A clear plastic bowl hangs under the body of a compressed air filter. This part holds it there and is undone by hand to change the filter.

Datum: the body's lower end face, against which the bowl's flange sits; upward is positive.
- Body: male thread M55 x 1.5 from 0 to 7.5, then a relief; a shoulder of 56.4 mm diameter at 10.
- Bowl flange: 52.5 mm diameter down to -2, then a 45° cone narrowing to 44.4 mm at -6, where a 4 mm blend runs into the wall.
- Pressure up to 16 bar on a 49.4 mm seal: 3.07 kN downward. Walls must hold three times that.
- A gauge in front limits the outside diameter to 75 mm.
- Dry or wet hands, no tools; -10 to 60 °C.
- 20,000 a year.

The load runs from the bowl's cone through the ring into the body's thread. I match the cone at 45° and let it bear from 47 to 52.5 mm diameter. That is 430 mm² seen from below, so the plastic feels about 7 MPa at 16 bar. The 47 mm lip stays clear of the bowl's blend.

The thread engages over 6.4 mm, and the ring ends 0.5 mm short of the body's shoulder, so it never jams there. Above the cone is a thread relief of 55.4 mm. The wall outside it is 3.2 mm, which makes 5 MPa of plain tension; bending adds to that at the corner, so it has a 1.2 mm radius and needs a burst test.

Die-cast zinc gives sixteen grip ribs at no extra work. They run along the axis, so they draw from the die. A band at the top brings the diameter to 63.8 mm. Bore, cone and thread are turned in one chucking, then it is painted.

CAD program (build123d, mm):

```python
"""Ring nut. Here z = 0 is its lower end, 6 mm below the body's lower end face."""

from build123d import *

BOWL_Z = 17
RING_Z = 113.5
AXIS_Z = 146
STOCK = 0.5
BORE_STOCK = 0.3
BODY_BOTTOM = -26.5
SKIRT_D = 55
SKIRT_PITCH = 1.5
BOWL_R = 22.2
BOWL_FLANGE_H = 6
RING_R, RING_H, BAND_R, BAND_Z, RIBS, RIB_R = 31, 15.5, 31.9, 12.5, 16, 1.6
RING_LIP_D, RING_RELIEF_D, RING_THREAD_Z, RING_BLEND = 47, 55.4, 7.1, 1.2
BOWL_H = AXIS_Z + BODY_BOTTOM - BOWL_FLANGE_H - BOWL_Z
RING_CONE_R = BOWL_R + RING_Z - BOWL_Z - BOWL_H


def section(*corners):
    """Half section in the XZ plane, from corners (r, z) or (r, z, fillet radius)."""
    with BuildSketch(Plane.XZ) as sketch:
        Polygon(*[corner[:2] for corner in corners], align=None)
        for r, z, radius in (corner for corner in corners if len(corner) == 3):
            fillet(sketch.vertices().sort_by_distance((r, z, 0))[0], radius)
    return sketch.sketch


def ring_nut_casting():
    bore, lip = (SKIRT_D - SKIRT_PITCH) / 2 - BORE_STOCK, RING_LIP_D / 2 - BORE_STOCK
    with BuildPart() as ring:
        revolve(section(
            (lip - 0.2, 0), (RING_R - 0.2, 0, 0.6), (RING_R, BAND_Z - 0.6), (BAND_R, BAND_Z), (BAND_R - 0.05, RING_H, 1.2),
            (bore, RING_H), (bore - 0.4, bore - RING_CONE_R + 0.1, 1), (lip, lip - RING_CONE_R + STOCK),
        ))
        rib = revolve(section((0, 0.8), (RIB_R - 0.2, 0.8, 1.3), (RIB_R, BAND_Z), (0, BAND_Z)), mode=Mode.PRIVATE)
        with PolarLocations(BAND_R - RIB_R - 0.05, RIBS):
            add(rib, rotation=(0, 0, 180))
    return ring.part


r, lip, relief = SKIRT_D / 2, RING_LIP_D / 2, RING_RELIEF_D / 2
with BuildPart() as ring:
    add(ring_nut_casting())
    # The bowl hangs in a cone, which runs round into the thread's relief
    revolve(section((0, 0), (lip, 0), (lip, lip - RING_CONE_R), (relief, relief - RING_CONE_R, RING_BLEND),
                    (relief, RING_THREAD_Z), (r, RING_THREAD_Z), (r, RING_H), (0, RING_H)), mode=Mode.SUBTRACT)

result = ring.part
```
